This small pivot joins a flat link to a crank arm in the lid lock of a refrigerated centrifuge. There is one at each end of the link, which makes 3,000 a year.

Take the arm's face on the link side as datum. The arm is 8 mm thick with a reamed 6.00 mm hole, and the pivot must stay fixed in it. On the far side of one of the two arms, screw heads pass only 0.8 mm away. The link is 3 mm thick with a 6.1 mm hole. It has to turn freely through 95° without rubbing on the arm.

The link goes on through the cabinet's open front, after the housing is fitted, and must come off again for service while the pivot stays in the arm.

The motor's 1.5 N m acts on a 20 mm arm that swings from 55° on one side of square to the link to 40° on the other. The most the link can carry is therefore 1,500 / (20 × cos 55°) = 131 N. Condensation may reach it.

One end must be fixed and the other must let a link turn and come off, so the pin has two different ends with a collar between them. I turn it from 303 stainless, which cuts freely and needs no plating that would change the fits.

The shank is 6.03 mm and knurled, for a press fit in the 6.00 mm hole. It is 7.8 mm long, so it ends inside the 8 mm arm and cannot touch the screw heads. Its end is tapered to start it straight.

The 8 mm collar stops the pressing and holds the link 0.5 mm off the arm. Beyond it the journal is 5.9 mm, 0.2 mm smaller than the link's hole. A groove 5 mm in diameter takes a size 5 retaining clip, which snaps on from the side and leaves the link at least 0.2 mm of end play.

The link pulls 2.1 mm from the arm's face. Bending there is 131 × 2.1 / 21.5 = 13 MPa, very little for this steel.

The part in OpenSCAD (millimetres):

```openscad
// Link pin.

$fn = 96;

PRESS = 0.03;  // interference of pins and bushes in reamed holes
LINK_PIN_OUTSIDE = [[2.6, -5.5], [2.95, -5.1], [2.95, -0.5], [4, -0.5], [4, 0]];
LINK_PIN_SHANK = [[3 + PRESS / 2, 0], [3 + PRESS / 2, 7], [2.7, 7.8]];  // the shank is knurled
LINK_PIN_GROOVE = [2.5, -4.6, -3.7];  // radius, low, high


function groove(radius, low, high, outer) =
    [[radius, low], [outer, low], [outer, high], [radius, high]];


// A body of revolution about z from [radius, z] corners.
module turned(points, angle = 360) {
    rotate_extrude(angle = angle)
        polygon(points);
}


module pin() {
    difference() {
        turned(concat(
            [[0, LINK_PIN_OUTSIDE[0][1]]],
            LINK_PIN_OUTSIDE,
            LINK_PIN_SHANK,
            [[0, LINK_PIN_SHANK[len(LINK_PIN_SHANK) - 1][1]]]
        ));
        turned(groove(LINK_PIN_GROOVE[0], LINK_PIN_GROOVE[1], LINK_PIN_GROOVE[2], 4));
    }
}

pin();
```
